Behind the rear bearing of a small camera motor, a nut has to hold the inner ring against the shaft's shoulder.

- Shaft: stainless, M12 x 0.75; its end is 4 mm behind the bearing, and wires leave its bore there, so the nut may not stand beyond it
- Bearing: inner ring 15.8 mm outside diameter; the outer ring and shields must not be touched
- Motor base: its rear face lies 0.5 mm behind the bearing; a socket must grip the nut from behind
- Housing: leaves a round hole of 19 mm about the nut; the motor goes into it only after the nut is tightened
- Axial load: 60 N of preload, and up to 100 N when someone pulls the camera
- Turns with the shaft; thread lock allowed
- 300 a year

Brass C360 runs on a stainless thread without galling and cuts quickly. The hexagon is milled on the end of a bar, which is then bored, threaded and parted off.

The nut is 3.5 mm long, so it ends 0.5 mm short of the shaft's end, and its thread has more than four turns for a pull of only 100 N on top of its tightening. A nose 14.8 mm across and 0.4 mm long bears on the inner ring alone and keeps the hexagon off the outer ring.

The hexagon is 15 mm across flats. Nearly all of its 3.1 mm stands behind the motor base, where a socket reaches it. Its corners are trimmed to 17 mm, which leaves 1 mm all round in the housing's hole.

CAD program (build123d, mm):

```python
"""Shaft nut. z runs forward from its rear face; the nose meets the bearing at z = 3.5."""

from build123d import *

REAR_BEARING = (12, 24, 6, 15.8)
SHAFT_WAIST_D = 14.8
NUT_D = 17
NUT_L = 3.5
NUT_FLATS = 15
NOSE_L = 0.4


def turned(outside, inside=()):
    """A half section of (diameter, z) corners, to revolve about z."""
    with BuildSketch(Plane.XZ) as section:
        with BuildLine():
            Polyline(*[(d / 2, z) for d, z in (*outside, *inside)], close=True)
        make_face()
    return section.sketch


def nut_hexagon():
    with BuildSketch() as hexagon:
        RegularPolygon(NUT_FLATS / 2, 6, major_radius=False)
    return hexagon.sketch


d, body = REAR_BEARING[0], NUT_L - NOSE_L
with BuildPart() as nut:
    revolve(turned([(d, 0), (NUT_D, 0), (NUT_D, body), (SHAFT_WAIST_D, body), (SHAFT_WAIST_D, NUT_L), (d, NUT_L)]), Axis.Z)
    extrude(nut_hexagon(), amount=NUT_L, mode=Mode.INTERSECT)

result = nut.part
```
